We need the main beam that runs across under the cargo floor of a tracked carrier and joins its two track units. Two go into each vehicle, 1,000 a year.

Measure from the middle of its top face. At each end it is welded to an upright plate, 76 mm wide, whose near face is 428 mm out. Four floor bars, 40 mm wide, cross its top at 93 and 285 mm to either side. An upright of 20 × 60 mm stands on it from 343.5 to 363.5 mm out, its 60 mm along the vehicle. A guard is held on top by two M6 screws at each end, 403 mm out and 15 mm either side of the centreline.

The ground is 295 mm below the top face, and 180 mm must stay free. Take the full 300 kg cargo at mid-span with a shock factor of three; the tracks bear it 466 mm out on each side. Mud and rain reach it.

The load is 3 × 300 × 9.81 = 8.83 kN at the middle, and the tracks bear it 932 mm apart, so the moment is 8,830 × 932 / 4 = 2.06 kNm.

I take S355 rectangular tube, 60 wide, 80 high and 2.5 mm thick. Its section modulus is about 15,000 mm³, which gives 137 MPa against 355 MPa yield. The 80 mm height leaves 215 mm to the ground. The 60 mm width matches the uprights and leaves 8 mm of end plate on each side for the weld. The tube's edges are rounded to 5 mm, so its top is flat over 50 mm only; the last 5 mm at each end of an upright's foot stand over the rounding, and the weld must fill the gap there.

The tube is sawn square to 856 mm, so its ends butt against the plates. Four 9 mm holes take M6 rivet nuts for the guards, because a 2.5 mm wall is too thin for a good thread. They go through the top wall only and lie 25 mm from the ends, where the bending moment is small. Paint protects it.

The model, in FreeCAD:

```python
"""Cross member. The origin is the tube's centre, 40 mm below the middle of its top face; x runs along the tube and z points up."""

import FreeCAD as App
import Part
from FreeCAD import Vector

NUT_HOLE = 9
TRACK_X = 466
BEAM = (60, 40, 4)
SHOE = 8
HOOD_BOLTS = [(TRACK_X - 63, -15), (TRACK_X - 63, 15)]
CROSS = (60, 80, 2.5)
CROSS_HALF = TRACK_X - BEAM[0] / 2 - SHOE


def rounded_bar(width, height, radius):
    bar = Part.makeBox(2 * CROSS_HALF, width, height, Vector(-CROSS_HALF, -width / 2, -height / 2))
    return bar.makeFillet(radius, [e for e in bar.Edges if e.BoundBox.XLength > CROSS_HALF])


def box_section(width, height, wall):
    outer = rounded_bar(width, height, 2 * wall)
    return outer.cut(rounded_bar(width - 2 * wall, height - 2 * wall, wall))


# The bolt holes start inside the tube and go through the top wall only
holes = [
    Part.makeCylinder(NUT_HOLE / 2, CROSS[1], Vector(k * x, y, 0))
    for x, y in HOOD_BOLTS
    for k in (-1, 1)
]

result = box_section(*CROSS).cut(holes)
Part.show(result)
```
